- Guides shielding gas round the contact tip of a welding torch, and must reach into narrow joints.
- Datum: the front face of a water-cooled copper jacket, 19 outside and 16.2 inside. This face is the nozzle's only cooling. Forward is positive.
- Ceramic insulator: M16 × 1 male thread, standing out to +11.
- Inside: a 10 mm holder up to +26, then the tip, 8 mm to +34 and tapering to 4 mm at +71. All of it is live; the nozzle must not touch it.
- Gas: 15 l/min.
- The last 50 mm must enter a 20 mm gap.
- Radiant heat and spatter. Users unscrew it to clean it.
- First fit: 300 a year.

Heat can leave only through the rear face, so the nozzle is copper and screws up hard against the jacket. The ring of contact is about 51 mm². The thread is tapped 13 mm deep, 2 mm more than the insulator stands out, so the face seats before the thread ends.

The outside is 18.5 mm for 16 mm, then tapers to 10.6 mm at +74. Fifty millimetres from the end it measures 17.4 mm. The nozzle ends 3 mm ahead of the tip.

Inside, bores of 15, 13.5, 11 and 9 mm follow the tapered tip in steps. Plain drills make them, and at least 1.6 mm stays free round the tip. The wall is about 1.1 mm at the inner steps and 0.8 mm at the mouth, which is the part to watch for wear.

It is turned from bar and nickel plated, so that spatter sticks less.

The part in build123d (millimetres):

```python
"""Nozzle. Forward is +z; the jacket's front face, from which the brief measures, lies at z = 46."""

from typing import NamedTuple
from build123d import *

DOWN = (0, 0, -1)
PITCH = {3: 0.5, 4: 0.7, 5: 0.8, 6: 1, 8: 1.25, 10: 1.5, 12: 1.75, 14: 2, 16: 2, 20: 2.5}  # ISO 261 coarse
TAP_DRILL = {3: 2.5, 4: 3.3, 5: 4.2, 6: 5, 8: 6.8, 10: 8.5, 12: 10.2, 14: 12}
CLEAR = {3: 3.4, 4: 4.5, 5: 5.5, 6: 6.6, 8: 9, 10: 11, 12: 13.5, 14: 15.5, 16: 18}  # ISO 273 medium, but M16 has 18 in place of 17.5


class Holes(NamedTuple):
    """Like holes. Kinds: through, blind, flat (a counterbore or spot face), ream, pin (blind, reamed in a jig), tap, tap through."""

    spots: list
    out: tuple
    d: float
    depth: float
    kind: str = "through"

    def seats(self, grip=0.0):
        return [Plane(Vector(p) + Vector(self.out) * grip, z_dir=self.out).location for p in self.spots]

    def above(self, height, d, depth, kind="through"):
        return Holes([tuple(s.position) for s in self.seats(height)], self.out, d, depth, kind)

    def clearance(self, grip):
        return self.above(grip, CLEAR[self.d], grip)

    def from_behind(self):
        return self.above(-self.depth, self.d, self.depth, self.kind)._replace(out=tuple(-v for v in self.out))

    def placed(self, place):
        planes = [Plane(place * seat) for seat in self.seats()]
        return self._replace(spots=[tuple(plane.origin) for plane in planes], out=tuple(planes[0].z_dir))

    def drilled(self):
        return self.depth + {"tap": 3 * PITCH.get(self.d, 0), "ream": 2}.get(self.kind, 0)

    def threads(self):
        return [{"male": False, "d": self.d, "pitch": PITCH[self.d], "from": list(a.position), "to": list(b.position)} for a, b in zip(self.seats(), self.seats(-self.depth))]


def turned(corners):
    """A half section of (diameter, z); a corner written (diameter, z, size) is chamfered."""
    section = []
    for k, (d, z, *size) in enumerate(corners):
        ways = [Vector((p[0] - d) / 2, p[1] - z).normalized() for p in (corners[k - 1], corners[(k + 1) % len(corners)])]
        section += [(round(d + 2 * w.X * size[0], 3), round(z + w.Y * size[0], 3)) for w in ways] if size else [(d, z)]
    return section


ORIGIN = Location()
FINE = 1
NOZZLE_THREAD = (16, 46, 57)
NOZZLE_D = 18.5
NOZZLE_END = 120
NOZZLE_TAPER = 62
NOZZLE_MOUTH = 9
NOZZLE_TAPPED = 59
NOZZLE = turned([(NOZZLE_MOUTH, NOZZLE_THREAD[1]), (NOZZLE_D, NOZZLE_THREAD[1], 0.2), (NOZZLE_D, NOZZLE_TAPER), (NOZZLE_MOUTH + 1.6, NOZZLE_END), (NOZZLE_MOUTH, NOZZLE_END)])
NOZZLE_WAYS = [Holes([(0, 0, NOZZLE_THREAD[1])], DOWN, d, depth, "blind") for d, depth in ((NOZZLE_THREAD[0] - FINE, 19), (13.5, 36), (11, 55))]
NOZZLE_NUT = NOZZLE_WAYS[0]._replace(d=NOZZLE_THREAD[0], depth=NOZZLE_TAPPED - NOZZLE_THREAD[1], kind="through")


def spun(section, place=ORIGIN, mode=Mode.ADD):
    """Revolves a half section about z. Its corners are (diameter, z) or (diameter, z, radius)."""
    with BuildPart() as body:
        with BuildSketch(Plane.XZ) as half:
            with BuildLine():
                Polyline([(d / 2, z) for d, z, *_ in section], close=True)
            make_face()
            for d, z, r in (corner for corner in section if len(corner) == 3):
                fillet(half.vertices().sort_by_distance((d / 2, z))[0], r)
        revolve(axis=Axis.Z)
    add(place * body.part, mode=mode)


def drill(*patterns):
    cutters = []
    for holes in patterns:
        d, deep = TAP_DRILL[holes.d] if holes.kind == "tap" else holes.d - 0.2 * (holes.kind == "ream"), holes.drilled()
        point = 0.18 * d * (holes.kind in ("tap", "ream", "blind"))  # 140 degree drill point
        over = 12 * (holes.kind == "flat")
        with BuildPart() as cutter:
            spun([(0, over), (holes.d, over), (holes.d, -holes.depth), *([(d, -holes.depth), (d, -deep)] if deep > holes.depth else []), (0, -deep - point)])
        cutters += [seat * cutter.part for seat in holes.seats()]
    add(cutters, mode=Mode.SUBTRACT)


def turned_piece(section, *holes):
    with BuildPart() as part:
        spun(section)
        if holes:
            drill(*holes)
    return part.part


result = turned_piece(NOZZLE, *NOZZLE_WAYS, NOZZLE_NUT)
```
